Background: a pool cleaner's head joins two tubes to a hose that must turn freely. It is made as two shells; this one faces the rear. Datum: midway between the tube axes, 52 mm beyond the tube ends; z toward the hose, s to the rear.

Requirements:
- Rear tube at s 28, end turned to 43.6 mm.
- Front shell bonded at s 0, with a matching ring passage 89 mm wide, a locating rib 1.5 mm high, and a 52.9 mm bore from z 34.7 to 39 round the front half of the neck's end.
- Turning hose cone: pilot up to 45.1 mm diameter, from z 49. It presses on a washer (45.8 × 51 × 2 mm) at z 58 with 49 N.
- Bayonet collar: bore 53.8 mm, lower edge at z 39, four straight lugs 25.9 mm from the axis, catching at z 45 after a 45° turn.
- Bumper clip: forked tongue 12 × 5 mm, parallel to the tubes at s 59.5. It stops at z −62.3 and its barb catches at z −37.
- Suction 0.3 bar; 50,000 a year.

A seam across a turning joint would leak and wear, so this shell carries the complete neck, although the rest of the head is split down the middle. The neck is 53.6 mm outside and 45.8 mm inside at its end, which gives the pilot about 0.4 mm of play all round and the washer an unbroken face.

Four flats let the collar's lugs down to a groove. On the turn, the groove's floor stands about 0.2 mm in their way until they drop onto four more flats, so the collar clicks home.

Hard TPU stretches over the tube end, where a 42.9 mm land grips it, and bonds to the front shell. Most walls are 3 to 4 mm. The floor of the U passage between the tubes is 2.3 mm, and its crown thins to 1.9 mm in the 5 mm wide dimple, where 0.3 bar bends it with only 0.1 N/mm². Behind the dimple the passage's arched roof thickens from 2 to 3 mm over some 30 mm; with its 23 mm radius, 0.3 bar presses it with about 0.3 N/mm². A step in the rim takes the front shell's rib.

Three loops at 11 mm pitch form a tunnel of 12.6 × 5.4 mm for the clip's tongue, flared at its entry. The shell is injection moulded with two slides.

The model, in CadQuery:

```python
"""Head rear. It carries the whole neck, so that no seam crosses the swivel's bore, thrust face or bayonet.
The part's origin is the brief's datum, which lies at t = 668 along the tubes. The bumper strap's rod only serves to place its upper clip;
it is given in the whole cleaner's frame, with y level to the rear and z upright from the pool's floor."""

import cadquery as cq
from math import cos, degrees, radians, sin, tan

LEAN = 45
TUBE_ORIGIN_Z = 42
TUBE_D = 44
TUBE_S = 28
TUBE_END_T = 616
TUBE_SPIGOT = (43.6, 25)  # diameter and length of each turned end
SOCKET_R = 25.5
SOCKET_GRIP = (0.7, 8)  # interference on the diameter, and length of the land: pressed in with soapy water, it still grips when the socket has swollen in the pool
BULB_T = 668
BULB = (22.5, 25, 30)  # ring radius, half width and half thickness outside; the passage is smaller by the wall
BULB_DROP = 7  # the ring's lower half lies this much lower
DIMPLE_R = 2.6
HEAD_WALL = 3
DOME_T = 612
DOME_R = 25
HEAD_MOUTH_T = 592
HEAD_RIM_R = 27
COLLAR_R = 29.5
COLLAR = (39, 67)  # lower edge, top
NECK_R = 26.8
BAYONET = (4, 22.5, 45)  # lugs, angle of the first way in, turn to lock
BAYONET_LUG = (0.9, 45)  # depth, and height of its catch
BAYONET_CLICK = 0.25  # the groove's floor stands so far above the flats, and 0.05 less in the lugs' way
NECK_LAP = (26.4, 4)  # radius and length of the neck's end inside the front shell
NECK_TOP = 58
NECK_BORE_R = 22.8
ROD_START = (180.5, 37.5, -26)  # y, z and heading at the lower clip's mouth
ROD_ARCS = ((108, 33), (360, 64), (470, 89))  # radius, heading at its end
TONGUE_S = 59.5
TONGUE = (12, 5)  # width, thickness
LOOP_FIRST = 13
LOOP_PITCH = 11
LOOP = (22, 3)  # width, thickness
LOOP_LEAD = (0.6, 1)  # of the first loop, across and along the strap's plane
HEAD_LOOP_S = 66
HEAD_LOOPS = 3
TUBES = cq.Plane(origin=(0, 0, TUBE_ORIGIN_Z), xDir=(1, 0, 0), normal=(0, cos(radians(LEAN)), sin(radians(LEAN))))


def turned(points):
    """A solid of revolution about z, from (radius, height)."""
    return cq.Workplane("XZ").polyline(points).close().revolve(360, (0, 0, 0), (0, 1, 0))


def across(points, half):
    """A (y, z) outline extruded to both sides in x."""
    return cq.Workplane("YZ").polyline(points).close().extrude(half, both=True)


def tube_socket(depth):
    """The room for a tube's end, from z = 0 up: a land that grips and seals, a drafted bore and a lead-in."""
    grip, length = SOCKET_GRIP
    land, mouth = (TUBE_SPIGOT[0] - grip) / 2, TUBE_SPIGOT[0] / 2 + 0.1
    return turned([(0, 0), (land, 0), (land, length), (mouth, depth - 0.8), (mouth + 0.8, depth), (0, depth)])


def rod_place(length):
    """y, z and heading of the strap's centre line, so far from the lower clip's mouth."""
    y, z, heading = ROD_START
    for radius, end in ROD_ARCS:
        new = min(end, heading + degrees(max(length, 0) / radius))
        y += radius * (sin(radians(new)) - sin(radians(heading)))
        z += radius * (cos(radians(heading)) - cos(radians(new)))
        length -= radius * radians(new - heading)
        heading = new
    return y + length * cos(radians(heading)), z + length * sin(radians(heading)), heading


ROD_BREAKS = [0]
for (arc_radius, arc_end), arc_start in zip(ROD_ARCS, [ROD_START[2], *(arc[1] for arc in ROD_ARCS)]):
    ROD_BREAKS.append(ROD_BREAKS[-1] + arc_radius * radians(arc_end - arc_start))


def clip_layout(length):
    """For the rod's end there: t of the clip's elbow, the length of its arm, and the arm's angle to the tubes."""
    y, z, heading = rod_place(length)
    mouth = TUBES.toLocalCoords(cq.Vector(0, y, z))
    slant = radians(heading - LEAN)
    return mouth.z + (mouth.y - TONGUE_S) / tan(slant), abs((mouth.y - TONGUE_S) / sin(slant)), abs(heading - LEAN)


UPPER_CLIP = clip_layout(ROD_BREAKS[-1])


def tongue_way(start, mouth, end):
    """The tunnel through the strap's loops, in the tubes' frame, with a lead-in where the tongue enters the first."""
    width, thick, (wider, thicker) = TONGUE[0] + 0.6, TONGUE[1] + 0.4, LOOP_LEAD
    inside = mouth + (1.5 if end > start else -1.5)
    return (
        cq.Workplane("XY", origin=(0, TONGUE_S, start))
        .rect(width + 2 * wider, thick + 2 * thicker)
        .workplane(offset=mouth - start)
        .rect(width + 2 * wider, thick + 2 * thicker)
        .workplane(offset=inside - mouth)
        .rect(width, thick)
        .workplane(offset=end - inside)
        .rect(width, thick)
        .loft(ruled=True)
    )


def head_tongue_way():
    """From the centre of the head's bulb."""
    first = UPPER_CLIP[0] + LOOP_FIRST - BULB_T
    return tongue_way(first - 20, first - LOOP[1] / 2, first + HEAD_LOOPS * LOOP_PITCH)


def dome(radius, t, swell, angle):
    """The U passage over both tubes: half a wheel about x."""
    reach = TUBE_S + radius
    return (
        cq.Workplane("XZ")
        .moveTo(radius, TUBE_S)
        .threePointArc((0, reach), (-radius, TUBE_S))
        .lineTo(-radius - swell, 0)
        .lineTo(radius + swell, 0)
        .close()
        .revolve(angle, (0, 0, 0), (1, 0, 0))
        .rotate((0, 0, 0), (1, 0, 0), -angle / 2)
        .translate((0, 0, t - BULB_T))
    )


def round_bulb(section, span):
    """A section run down both flanks of the bulb, and on round the ring by span at each end."""
    upper = cq.Workplane("XY").placeSketch(section).revolve(span, (0, 0, 0), (0, -1, 0))
    flank = cq.Workplane("XY").placeSketch(section).extrude(-BULB_DROP)
    lower = cq.Workplane("XY", origin=(0, 0, -BULB_DROP)).placeSketch(section).revolve(span, (0, 0, 0), (0, 1, 0))
    half = upper.union(flank).union(lower)
    return half.union(half.mirror("YZ"))


def bulb(less):
    """The ring about y in which the two outlets run from the U passage to the neck."""
    ring, wide, thick = BULB
    eye = DIMPLE_R + less
    section = (
        cq.Sketch()
        .push([(ring, 0)])
        .ellipse(wide - less, thick - less)
        .reset()
        .polygon([(eye - 0.25, 0), (eye + 0.5, -40), (60, -40), (60, 40), (eye + 0.5, 40), (eye - 0.25, 0)], mode="i")
        .clean()
    )
    return round_bulb(section, 90)


def head_socket():
    """The room for the rear tube, up into the U passage."""
    return tube_socket(TUBE_END_T - HEAD_MOUTH_T).rotate((0, 0, 0), (1, 0, 0), 180).translate((0, TUBE_S, TUBE_END_T - BULB_T))


def u_passage():
    """A little narrower than the tubes, so that their ends have a stop."""
    return dome(TUBE_D / 2 - 1.2, TUBE_END_T - 1.7, 1, 178)


def head_shell():
    """What both shells have in common, as the rear one: half of the ring, of the U passage and of the collar's shoulder, and one tube socket.
    Hard polyurethane, so that the socket stretches over the tube."""
    mouth, web = HEAD_MOUTH_T - BULB_T, DOME_T - BULB_T
    rim = turned([(0, 0), (HEAD_RIM_R - 0.6, 0), (HEAD_RIM_R, 0.8), (HEAD_RIM_R, 3.4), (SOCKET_R + 0.2, 4.4), (DOME_R - 0.4, web - mouth + 1), (0, web - mouth + 1)])
    shell = (
        bulb(0)
        .union(cq.Workplane("XZ").circle(DIMPLE_R + 2).extrude(HEAD_WALL, both=True))
        .union(dome(DOME_R, DOME_T, 1, 182))
        .union(turned([(0, BULB[0]), (COLLAR_R, BULB[0]), (COLLAR_R, COLLAR[0]), (0, COLLAR[0])]))
        .union(rim.translate((0, TUBE_S, mouth)))
    )
    # Bridge between the rims of the two sockets
    shell = shell.union(cq.Workplane("XY", origin=(0, 0, mouth + 2.1)).box(14, 5.6, 2.2))
    return (
        shell.cut(bulb(HEAD_WALL))
        .cut(u_passage())
        .cut(turned([(0, BULB[0]), (COLLAR_R - 3.3, BULB[0]), (COLLAR_R - 3.3, COLLAR[0]), (COLLAR_R + 1, COLLAR[0]), (COLLAR_R + 1, NECK_TOP), (0, NECK_TOP)]))
        .cut(head_socket())
        .cut(cq.Workplane("XY", origin=(0, -50, 0)).box(200, 100, 300))
    )


def seam_step(inner, outer, high, span):
    """The step in the bulb's rim that locates the two shells, measured from the rim's inner edge."""
    bore = BULB[0] + BULB[1] - HEAD_WALL
    section = cq.Sketch().polygon([(bore + inner, -1), (bore + outer, -1), (bore + outer, high), (bore + inner, high), (bore + inner, -1)])
    return round_bulb(section, span)


def neck_bore():
    return turned([(0, COLLAR[0] - NECK_LAP[1] - 1), (NECK_BORE_R - 0.1, COLLAR[0] - NECK_LAP[1] - 1), (NECK_BORE_R + 0.1, NECK_TOP), (0, NECK_TOP)])


def chords(profile, start):
    """A (radius, height) outline run straight across the neck at each of the bayonet's places."""
    first = cq.Workplane("XZ").polyline(profile).close().extrude(10, both=True).rotate((0, 0, 0), (0, 0, 1), start)
    part = first
    for k in range(1, BAYONET[0]):
        part = part.union(first.rotate((0, 0, 0), (0, 0, 1), k * 360 / BAYONET[0]))
    return part


(lap_r, lap), shoulder = NECK_LAP, COLLAR[0]
(_, way_in, turn), (depth, catch) = BAYONET, BAYONET_LUG
flat = NECK_R - depth - 0.05
floor = flat + BAYONET_CLICK
head = turned([(0, shoulder - lap - 1), (lap_r, shoulder - lap - 1), (lap_r, shoulder), (NECK_R, shoulder), (NECK_R, catch - 4.2), (floor, catch - 2.2), (floor, catch - 0.3), (NECK_R, catch + 0.05),
               (NECK_R - 0.25, NECK_TOP - 0.5), (NECK_R - 0.7, NECK_TOP), (0, NECK_TOP)])
# Flats: four let the collar's lugs down to the groove, and on four they click home
head = head.cut(chords([(flat, catch - 2), (NECK_R + 1, catch - 5), (NECK_R + 1, NECK_TOP + 1), (flat, NECK_TOP + 1)], way_in))
head = head.cut(chords([(flat, catch - 2), (NECK_R + 1, catch - 5), (NECK_R + 1, catch + 0.55), (flat, catch - 0.4)], way_in + turn))
head = head.cut(across([(-30, shoulder - lap + 0.5), (30, shoulder - lap - 0.5), (30, 0), (-30, 0)], 30))
head = head.cut(neck_bore()).union(head_shell())
loop_depth = HEAD_LOOP_S - TUBE_S - 15
spread = 2 * loop_depth * tan(radians(0.6))
for k in range(HEAD_LOOPS):
    loop = (
        cq.Workplane("XZ", origin=(0, HEAD_LOOP_S, UPPER_CLIP[0] + LOOP_FIRST + k * LOOP_PITCH - BULB_T))
        .rect(LOOP[0], LOOP[1] - 0.15)
        .workplane(offset=loop_depth)
        .rect(LOOP[0] + spread, LOOP[1] - 0.15 + spread)
        .loft(ruled=True)
    )
    head = head.union(loop)
head = (
    head.cut(head_socket())
    .cut(u_passage())
    .cut(head_tongue_way())
    .cut(seam_step(-1, 1.5, 1.7, 40.5))
)

result = head
```
